Our gear head ends in a steel adapter; the servo motor needs a face to bolt to. If the motor changes, this is the piece we replace.

From the adapter's end face, the motor's face lies at 24 mm. The adapter offers a spigot of 109.98, 4 long, and M6 threads on a 126 circle at 34° and every 90°, 12 deep. The motor has a 110 pilot, 3.5 long, a 120 mm square flange 10 thick, and M8 x 25 screws on a 130 circle at 45°. It weighs 5.5 kg and gives 14.3 N m at most.

A 50 mm clamp hub turns inside. Its M6 clamp screw, 18 mm off the centre plane and 8.5 mm from the adapter, must be reachable from one side with a key, through a hole that an M8 x 1 taper plug closes.

The pinion hangs on the motor's shaft, so centring counts. 3,000 a year, in a factory hall.

Loads are small and the fitter lifts the whole unit, so this is aluminium: 6061-T6, milled from plate and anodised. It saves about half a kilogram against steel, and a plate for another motor needs no tooling.

One 110 bore goes right through and takes both the adapter's spigot and the motor's pilot. It is fine-turned in a single pass, so the two can't be out of line. In a 120 square it leaves 5 mm at the flats, and the screws go into the corners.

The M6 heads are sunk 14 mm from the motor's face, which leaves 10 mm under them. The M8 threads are 17 deep, of which the motor's screws use 15, nearly twice their diameter, as aluminium needs. Between the two kinds of hole stays 2.4 mm at the least.

The plugged key hole enters from one side, in line with the clamp screw.

The model, in FreeCAD:

```python
"""Motor plate.

Heights are along the gear head's axis, output up, from the front face of its housing flange: the adapter's end face is at -88, the motor's face at -112."""

import FreeCAD as App
import Part
from FreeCAD import Vector
from math import atan2, cos, radians, sin, sqrt, tan

LEAD = 0.5  # lead-in on the bore and the threaded holes
DRILL_POINT, JIG_POINT = 140, 118
PITCH = {6: 1, 8: 1.25, 10: 1.5, 14: 2}  # ISO 261 coarse threads
CLEAR = {6: 6.6, 8: 9}  # ISO 273 clearance holes
HEAD_ROOM = {6: 11, 8: 14}  # counterbores for ISO 4762 heads
PORT_M = 8
PORT_PITCH = 1
PORT_THREAD = 10
ADAPTER_END = -88
SQUARE, CORNER_D, CORNER_BLEND = 120, 156, 8
PLATE_T = 24
PLATE_END = ADAPTER_END - PLATE_T
PLATE_BORE = 110
PLATE_M = 6
PLATE_SCREW_SEAT = -98
PLATE_SCREW_CIRCLE, PLATE_SCREW_START = 126, 34
ACCESS_DEPTH = 12  # the key's way to the clamp screw
CLAMP_X, CLAMP_Z = 18, -96.5
MOTOR_CIRCLE = 130
MOTOR_M = 8
MOTOR_THREAD = 17
X_AXIS, Z_AXIS = Vector(1, 0, 0), Vector(0, 0, 1)


def polar(r, angle):
    return r * cos(radians(angle)), r * sin(radians(angle))


def around(d, count, start=0.0):
    return [polar(d / 2, start + 360 * k / count) for k in range(count)]


PLATE_SCREWS = around(PLATE_SCREW_CIRCLE, 4, PLATE_SCREW_START)
MOTOR_SCREWS = around(MOTOR_CIRCLE, 4, 45)


def section(corners):
    """The half section of a round piece, ready to revolve about Z."""
    points = [Vector(r, 0, z) for r, z in corners]
    return Part.Face(Part.makePolygon(points + points[:1]))


def drilled(d, depth, mouth, thread, point=DRILL_POINT):
    """What a drill takes out, from z = 0 down; thread is (diameter, depth)."""
    top = thread[0] / 2
    corners = [
        (0, 0),
        (top + mouth, 0),
        (top, -mouth),
        (top, -thread[1]),
        (d / 2, -thread[1]),
        (d / 2, -depth),
        (0, -depth - d / 2 / tan(radians(point / 2))),
    ]
    return section(corners).revolve(Vector(), Z_AXIS, 360)


def tap_drill(m):
    return round(m - PITCH[m] + 0.001, 1)


def drill_depth(m, thread):
    return thread + 2.5 * PITCH[m]


def tapped(m, thread):
    return drilled(tap_drill(m), drill_depth(m, thread), LEAD, (m, thread))


def port(depth):
    """A hole for a taper plug."""
    return drilled(PORT_M - PORT_PITCH, depth, LEAD, (PORT_M, PORT_THREAD), JIG_POINT)


def bored(d, top, bottom):
    """A through bore with a lead-in at each end."""
    corners = [(0, top), (d / 2 + LEAD, top), (d / 2, top - LEAD), (d / 2, bottom + LEAD), (d / 2 + LEAD, bottom), (0, bottom)]
    return section(corners).revolve(Vector(), Z_AXIS, 360)


def square():
    """The motor's frame size, with round corners that blend into its sides."""
    half, r = SQUARE / 2, CORNER_D / 2
    # centre of the blend between the +x side and the round corner
    cx = half - CORNER_BLEND
    cy = sqrt((r - CORNER_BLEND) ** 2 - cx**2)
    turn = atan2(cy, cx)
    side_end = Vector(half, cy, 0)
    blend_mid = Vector(cx + CORNER_BLEND * cos(turn / 2), cy + CORNER_BLEND * sin(turn / 2), 0)
    round_start = Vector(r * cos(turn), r * sin(turn), 0)
    round_mid = Vector(*polar(r, 45), 0)

    def across(p):
        return Vector(p.y, p.x, 0)

    quarter = [
        Part.LineSegment(Vector(half, -cy, 0), side_end).toShape(),
        Part.Arc(side_end, blend_mid, round_start).toShape(),
        Part.Arc(round_start, round_mid, across(round_start)).toShape(),
        Part.Arc(across(round_start), across(blend_mid), across(side_end)).toShape(),
    ]
    edges = [e.rotated(Vector(), Z_AXIS, 90 * k) for k in range(4) for e in quarter]
    return Part.Face(Part.Wire(edges))


plate = square().translated(Vector(0, 0, PLATE_END)).extrude(Vector(0, 0, PLATE_T))
plate = plate.cut(bored(PLATE_BORE, ADAPTER_END, PLATE_END))

for x, y in PLATE_SCREWS:
    base = Vector(x, y, PLATE_END)
    plate = plate.cut(Part.makeCylinder(HEAD_ROOM[PLATE_M] / 2, PLATE_SCREW_SEAT - PLATE_END, base))
    plate = plate.cut(Part.makeCylinder(CLEAR[PLATE_M] / 2, PLATE_T, base))

motor_hole = tapped(MOTOR_M, MOTOR_THREAD).rotated(Vector(), X_AXIS, 180)
for x, y in MOTOR_SCREWS:
    plate = plate.cut(motor_hole.translated(Vector(x, y, PLATE_END)))

access_port = port(ACCESS_DEPTH).rotated(Vector(), X_AXIS, 90)
plate = plate.cut(access_port.translated(Vector(CLAMP_X, -SQUARE / 2, CLAMP_Z)))

result = plate
Part.show(result)
```
